- A mould that stays on: circuit boards are cast into it with epoxy, for a drone that dives to 3 m.
- Datum: axis of the main board stack, 2 mm above the hull's floor; x forward.
- Stack: two boards, the larger 42 square with two 4 mm tabs to the rear, holes 30.5 x 30.5, each on 6 mm high grommets with a 2.8 bore.
- Third board: 36 x 44, centred at x = -50, holes of 3.2 at 28 x 36, underside at z = 9.
- Depth sensor: 5 mm port through the left side at x = -26.5, z = 11.6.
- Leads come soldered on. Rear: within y = ±12, lowest at z = 3. Front: 2.2 mm wires stacked from z = 4.5 at y = ±22.4, and two thin leads at y = -6 and -10, z = 12.6.
- Mounts: four rubber buffers, 8 x 10, M3, on the hull's floor at x = -54 and 12, y = ±32.5.
- Room: 33 high; 58 wide at x = -69 and -21, where standoffs pass.
- Two a year.

The tray must hold liquid epoxy and then stay bonded to it, so it is printed solid in resin, to which the epoxy sticks. It is 103 x 53 x 21.5 mm with 1.5 mm walls.

No screw pierces the floor. The boards push on to 2.8 mm pegs standing on 6 mm posts, whose tops lie 2.6 mm above the tray's underside for the stack's grommets and 9 mm for the third board.

Since the leads are already soldered on, closed holes would mean threading them. The end walls have notches open at the top instead: one 26 mm wide at the rear, and three at the front. The boards drop in with their leads, and sealant dams the notches before pouring. A 5.4 mm hole takes the sensor's port, with 0.4 mm for its bond.

Two pairs of ears, 2.4 mm thick, start 8 mm up. That puts them on top of the 10 mm buffers, while the tray hangs between them 2 mm off the floor.

CAD program (CadQuery, mm):

```python
"""Potting tray."""

import cadquery as cq

M3_CLEAR = 3.4
PRINT_BOND = 0.4  # play on the diameter of a bonded seat, as printed
CORNERS = [(1, 1), (1, -1), (-1, -1), (-1, 1)]
STACK_PITCH = 30.5
TRAY_X0, TRAY_X1, TRAY_W, TRAY_H, TRAY_WALL, TRAY_R, TRAY_LIFT = -74, 29, 53, 21.5, 1.5, 3, 2
BOBBINS = [(x, j * 32.5) for x in (-54, 12) for j in (1, -1)]
BOBBIN_H = 10
TRAY_EAR_W, TRAY_EAR_T, TRAY_EAR_Z = 10, 2.4, BOBBIN_H - TRAY_LIFT
POST_D = 6
PEG_D = 2.8
STACK_Z = 2.6
GROMMET_H = 6
PCB_T = 1.6
STACK_HOLES = [(i * STACK_PITCH / 2, j * STACK_PITCH / 2) for i, j in CORNERS]
ESC_Z = STACK_Z + (GROMMET_H - PCB_T) / 2
FC_Z = ESC_Z + GROMMET_H
BOARD_X = -50
BOARD_Z = 9
BOARD_HOLES = [(i * 14, j * 18) for i, j in CORNERS]
SENSOR_PORT = 5
SENSOR_X = -26.5
NOTCH_Z = 2.6
PHASE_Y = 22.4
LINK_Y, USB_Y = -6, -10
FRONT_NOTCHES = [(PHASE_Y, 3.6, NOTCH_Z), (-PHASE_Y, 3.6, NOTCH_Z), ((LINK_Y + USB_Y) / 2, 9, FC_Z - 1)]  # y, width, floor; open at the top, so that the boards drop in with their leads
REAR_NOTCHES = [(0, 26, NOTCH_Z)]
BOARD_POSTS = [(BOARD_X + x, y) for x, y in BOARD_HOLES]
FC_MID = FC_Z + PCB_T / 2


def tray_block(z, inset=0.0):
    return (
        cq.Workplane("XY", origin=((TRAY_X0 + TRAY_X1) / 2, 0, z))
        .rect(TRAY_X1 - TRAY_X0 - 2 * inset, TRAY_W - 2 * inset)
        .extrude(TRAY_H)
        .edges("|Z")
        .fillet(TRAY_R - inset)
    )


def tray_bosses():
    """Posts with pegs: the boards are pushed on to them, and no hole pierces the floor."""
    bosses = cq.Workplane("XY")
    for places, seat, length in ((STACK_HOLES, STACK_Z, 2 * GROMMET_H), (BOARD_POSTS, BOARD_Z, 2 * PCB_T)):
        posts = cq.Workplane("XY").pushPoints(places).circle(POST_D / 2).extrude(seat)
        pegs = cq.Workplane("XY").pushPoints(places).circle(PEG_D / 2).extrude(seat + length)
        bosses = bosses.add(posts.union(pegs))
    return bosses.combine()


def notches(wall_x, rows):
    gaps = cq.Workplane("XY")
    for y, width, floor in rows:
        gaps = gaps.add(
            cq.Workplane("XY", origin=(wall_x, y, floor))
            .box(3 * TRAY_WALL, width, TRAY_H - floor, centered=(True, True, False))
        )
    return gaps.combine()


ears = (
    cq.Workplane("XY", origin=(0, 0, TRAY_EAR_Z))
    .pushPoints([(x, 0) for x, y in BOBBINS[::2]])
    .slot2D(2 * BOBBINS[0][1] + TRAY_EAR_W, TRAY_EAR_W, 90)
    .extrude(TRAY_EAR_T)
)
ear_holes = (
    cq.Workplane("XY", origin=(0, 0, TRAY_EAR_Z))
    .pushPoints(BOBBINS)
    .circle(M3_CLEAR / 2)
    .extrude(TRAY_EAR_T)
)
sensor_port = (
    cq.Workplane("XZ", origin=(SENSOR_X, TRAY_W / 2, FC_MID))
    .circle((SENSOR_PORT + PRINT_BOND) / 2)
    .extrude(TRAY_WALL)
)

result = (
    tray_block(0)
    .union(ears.cut(ear_holes))
    .cut(tray_block(TRAY_WALL, TRAY_WALL))
    .cut(notches(TRAY_X1 - TRAY_WALL, FRONT_NOTCHES))
    .cut(notches(TRAY_X0 + TRAY_WALL, REAR_NOTCHES))
    .union(tray_bosses())
    .cut(sensor_port)
)
```
